- Sets the exact position of an exchangeable robot tool each time it is coupled. A second, relieved pin elsewhere only stops rotation.
- Datum: the tool's seating face, z = 0.
- Tool side: aluminium block, hole 9.98 mm in diameter and 16 mm deep. An M4 set screw comes in from the side, 10 mm below the face, to secure the pin.
- Robot side: hardened drill bush, 10 mm bore, from 1 to 13 mm above the face.
- The robot arrives with a small sideways error, and the pin has to find the bush by itself.
- Side load: up to 355 N if this pin takes all of it.
- Thousands of couplings among coolant and fine chips; 200 pins a year.

It runs in a hardened bush, so a soft pin would score first. This one is turned from 420 stainless bar, hardened and ground.

The shank is 10 mm, which gives 0.02 mm of press fit in the block, and fills the 16 mm hole. A groove 5 mm wide and 1 mm deep, centred 10 mm below the face, takes the set screw's end. The pin then cannot creep out even if the press fit loosens.

The nose is 9.97 mm, for 0.03 mm of play in the bush. It stands 11 mm out of the face. The last 3 mm taper by 1 mm a side and catch the robot's error; 7 mm of straight nose remain inside the bush. The load is no problem: 355 N over 78 mm² is under 5 MPa in shear.

The part in build123d (millimetres):

```python
"""Locating pin."""

from build123d import *

GUIDE_D = 10
PIN_SHANK = 16
PIN_NOSE = 11
PIN_SCREW_X = -10


def groove(r, depth, start, width):
    return [(r, start), (r - depth, start), (r - depth, start + width), (r, start + width)]


SHANK_R, PIN_PLAY, PIN_GROOVE = GUIDE_D / 2, 0.03, (1, PIN_SCREW_X - 2.5, 5)
PIN_FOOT = [(SHANK_R - 0.5, -PIN_SHANK), (SHANK_R, 0.5 - PIN_SHANK)]


def pin_nose(d):
    """From the shank to the tip of a pin for a bush of bore d."""
    r = (d - PIN_PLAY) / 2
    return [(SHANK_R, 0), (r, 0), (r, PIN_NOSE - 3), (r - 1, PIN_NOSE)]


def half_section(profile):
    """A face through points (r, z), to be revolved about Z."""
    return Face(Wire.make_polygon([(r, 0, z) for r, z in profile]))


def pin_section(d):
    return half_section([(0, -PIN_SHANK), *PIN_FOOT, *groove(SHANK_R, *PIN_GROOVE), *pin_nose(d), (0, PIN_NOSE)])


with BuildPart() as pin:
    revolve(pin_section(GUIDE_D), Axis.Z)

result = pin.part
```
